On each side of a forklift's drive bay an upright wall carries the deck from which the steered drive wheel hangs.

Requirements, with y from the rear bumper and z from the floor, in mm:
- Stands on the base plate at z 70 and carries an 80 wide ledge at z 490.
- Rear end meets a round post, 76.1 diameter, centred at y 119; front end meets a bulkhead at y 897.
- Deck bolts sit 24 inboard of its middle, at y 175, 315, 455 and 595.
- A shelf is welded to its outer face from y 300 forward, top at z 217.
- Load: about 10 kN upward from the wheel, and half of a 7.9 kN push fore and aft.
- A 40 mm suction hose crosses it at z 310 to 345, at y 750 on one side of the truck and 810 on the other.
- On one side the oil tank's drain plug points at it from outside, at y 680 and z 257. The plug's end is 18 mm thick and stops 6 mm short of the wall; the drain hose is coupled to it from inside.
- A hand must reach the drive unit from the side, between y 230 and 520.
- Close outside it stand ballast, up to y 295, and the pump from y 400 on one side of the truck or the tank from y 440 on the other.
- 240 a year.

The load is small and mostly upright, so the wall is a plain plate with openings where hose and hand need them. It is laser cut from 15 mm S355 and welded to post, bulkhead, base and ledge.

Two windows do the work. The one from y 620 to 857 and z 235 to 430 passes the hose at either position, so one piece serves both sides. The other, from y 227 to 520, gives access to the drive unit; between ballast and pump 105 mm of it is free for a hand, and between ballast and tank 145 mm. Both start at least 18 mm above the shelf, which leaves room for its seam.

The tank's drain sets the hose window's lower edge. The hose alone would allow z 250, but that lies only 7 mm under the plug's axis, where the plug's end alone takes 9, so no drain hose could be coupled. At z 235 the window passes a coupling of up to 44 mm.

Between the two windows stands a web 100 mm wide, level with the deck bolt at y 595. Even if it took all 10 kN, 24 mm off its middle, pull and bending would come to 7 + 64 MPa. Corners of 40 mm keep the windows free of sharp notches.

CAD program (CadQuery, mm):

```python
"""Bay wall."""

import cadquery as cq

CLEARANCE = 50  # to the floor

BASE_T = 20
FLOOR = CLEARANCE + BASE_T  # top of the base plate
BULKHEAD_T, BAY = 8, (905, 1270)  # the battery stands between the two bulkheads
REAR_WALL = BAY[0] - BULKHEAD_T
POST_AT = (332, 119)
POST_D = 76.1
LEDGE_Z = 490
WALL_T = 15


def oblong(u0, u1, v0, v1):
    """A block as thick as the wall, from u0 to u1 in y and v0 to v1 in z."""
    return (
        cq.Workplane("YZ", origin=(-WALL_T / 2, (u0 + u1) / 2, (v0 + v1) / 2))
        .rect(u1 - u0, v1 - v0)
        .extrude(WALL_T)
    )


start = POST_AT[1] + POST_D / 2
wall = (
    oblong(start, REAR_WALL, FLOOR, LEDGE_Z)
    # wheel bolts, hoses and the tank's drain
    .cut(oblong(start + 70, 520, 260, 420).edges("|X").fillet(40))
    .cut(oblong(620, REAR_WALL - 40, 235, 430).edges("|X").fillet(40))
)

result = wall
```
